Three saddles carry a boiler's lower drum, 990 mm in outside diameter, on steel cross beams 300 mm wide. Take as datum the middle of a beam's top face, under the drum: the drum's axis lies 610 mm above it, and the beam has two M36 threads 490 mm to either side across the drum, one 30 mm along the drum in one direction and the other 30 mm in the opposite one: each lies to the right as you look out at it from the datum. A saddle bears up to 750 kN downward, and when the boiler is lifted the base pulls with 23 kN at each thread. The drum heats from 20 to 262 °C, and the outer saddles stand 4,950 mm from the middle one, which stays fixed. They work outdoors, and 36 are needed a year.

The load is mostly compression, so a single thick plate does the job without ribs. I flame-cut it from 160 mm S355, which welds readily to the drum. The cradle is 780 mm across and bears 750,000 / (780 × 160) = 6 MPa; 115 mm of steel remains under the drum.

The thickness comes from the bolts, which lie 30 mm off centre and need slots along the drum. An outer saddle moves 4,950 × 13 × 10⁻⁶ × 242 = 16 mm. A milled slot of 72 × 38 mm gives an M36 bolt 18 mm either way and still leaves 14 mm of edge. All three saddles have the same slots, so one drawing serves.

In a lift the feet bend. With 23 kN at 70 mm from the body, a foot 50 mm thick sees 24 MPa.

CAD program (CadQuery, mm):

```python
"""Saddle. The middle saddle is bolted tight; the outer ones slide 16 in their slots as the drum grows. In a lift the base hangs on their bolts.

The origin is the middle of the beam's top face; X runs across the drum, Y up and Z along the drum."""

import cadquery as cq

WATER_Z = 1250
WATER_OUTER = 495
CROSS_BEAM = (640, 300, 13.5, 26)
SADDLE_T = 160
SADDLE_HALF = 420
SADDLE_FOOT = 50
SADDLE_BOLT = (30, 490)
SADDLE_SLOT = (72, 38)

rise, foot = WATER_Z - CROSS_BEAM[0], SADDLE_BOLT[1] + 50

drum = cq.Workplane("XY").center(0, rise).circle(WATER_OUTER).extrude(SADDLE_T / 2, both=True)
slots = (
    cq.Workplane("XZ")
    .pushPoints([(side * SADDLE_BOLT[1], side * SADDLE_BOLT[0]) for side in (-1, 1)])
    .slot2D(*SADDLE_SLOT, angle=90)
    .extrude(-SADDLE_FOOT)
)

result = (
    cq.Workplane("XY")
    .box(2 * foot, SADDLE_FOOT, SADDLE_T, centered=(True, False, True))
    .union(
        cq.Workplane("XY").box(2 * SADDLE_HALF, rise / 2, SADDLE_T, centered=(True, False, True))
    )
    .cut(drum)
    .cut(slots)
)
```
